A part is needed to carry the magnetic circuit of a pickup's lens drive and to stop the lens holder at the bottom of its travel. Measured from the lens axis, two steel yokes, 4.6 mm wide, stand on it from x 3.0 to 7.7 on either side; a 3.6 mm light beam passes through the middle; the holder's skirt, 5.4 mm in x by 6.8 mm in y round a 3.6 mm wide opening, must land on it; solder posts at x 2.2, y ±3.4 to ±5.1 come down almost to its top face; and damping gel is injected from below at x −10.6 to −8.1, y ±4.9 to ±6.8. A plastic frame, x −12.7 to 9.1 and y ±8.4, is glued on top. It lies in a pocket from x −17 to 12 and y −9 to 8.6, with a notch to y −11.6 between x −8.1 and −4.1, and a motor of radius 13 mm turns about y 21.2. Yearly need: 1,000,000.

Mild steel sheet, 0.8 mm thick, can be welded to the yokes and adds to their flux path. One stroke of a compound die cuts outline and window together, so they stay true to each other. Matt nickel plating keeps it from rusting.

The window does most of the work. Between the yokes it is 4.4 mm wide, which clears the beam. The two tongues that carry the yokes are 6 mm wide and end 2.2 mm from the axis, so each catches 0.5 mm of the skirt over its 6 mm width. Sideways travel of the holder hardly changes that. Beside the tongues the window opens for the solder posts, and at the rear it reaches under the gel channels so that a needle can enter.

The edge toward the motor steps in to y 7.5, which leaves 0.7 mm of air. The narrowest web is 1.2 mm, one and a half times the sheet. A round-ended tab reaches into the notch.

The part in OpenSCAD (millimetres):

```openscad
// Yoke base.

$fn = 96;
eps = 0.01;

SHEET = 0.8;
TAB_X = [-7.7, -4.5];
TAB_Y = -11.3;

// Corners are [x, y, radius]
BASE_OUTLINE = [
    [-12.6, -8.3, 0.5], [TAB_X[0], -8.3, 0.4], [TAB_X[0], TAB_Y, 1.5], [TAB_X[1], TAB_Y, 1.5],
    [TAB_X[1], -7.9, 0.4], [5, -7.9, 0.5], [6, -8.7, 0.5], [9.6, -8.7, 0.5], [11.3, -6.6, 0.5], [11.3, 6.6, 0.5],
    [9.8, 8.1, 0.5], [4.7, 8.1, 0.4], [4.2, 7.5, 0.4], [-4.6, 7.5, 0.4], [-5.1, 8.1, 0.4], [-12.6, 8.1, 0.5]
];
SIDE_TAB = [[1, 6.3, 0.9], [1, 4.7, 0.3], [-1.1, 4.7, 0.3], [-1.1, 6.3, 0.4]];
LEDGE_X = 2.2;  // the holder's skirt lands on two ledges, across its whole width
BASE_WINDOW = [
    [LEDGE_X, 3, 0.4], [5.5, 3, 0.4], [5.5, 6.3, 0.4], each SIDE_TAB, [-5.6, 6.3, 0.4], [-6.2, 6.9, 0.4],
    [-11.3, 6.9, 0.4], [-11.3, 4.6, 0.4], [-8.4, 4.6, 0.4], [-8.4, 3, 0.4], [-LEDGE_X, 3, 0.4]
];  // one half

function mirrored(half) = [
    each half,
    for (i = [len(half) - 1 : -1 : 0]) [half[i][0], -half[i][1], half[i][2]]
];

function xy(c) = [c[0], c[1]];
function unit(v) = v / norm(v);

// Arc that rounds the corner between its two neighbours
function corner_arc(before, corner, after) =
    let (
        p = xy(corner),
        r = corner[2],
        d1 = unit(p - xy(before)),
        d2 = unit(xy(after) - p),
        turn = atan2(cross(d1, d2), d1 * d2),
        side = sign(turn),
        start = p - d1 * r * tan(abs(turn) / 2),
        centre = start + side * r * [-d1[1], d1[0]],
        a = atan2(d1[1], d1[0]) - side * 90,
        steps = ceil($fn * abs(turn) / 360)
    )
    [for (i = [0 : steps]) centre + r * [cos(a + turn * i / steps), sin(a + turn * i / steps)]];

// Extrudes a polygon whose corners carry a radius.
module prism(corners, height) {
    n = len(corners);
    linear_extrude(height)
        polygon([
            for (i = [0 : n - 1])
                each corner_arc(corners[(i + n - 1) % n], corners[i], corners[(i + 1) % n])
        ]);
}

module yoke_base() {
    difference() {
        prism(BASE_OUTLINE, SHEET);
        translate([0, 0, -eps])
            prism(mirrored(BASE_WINDOW), SHEET + 2 * eps);
    }
}

yoke_base();
```
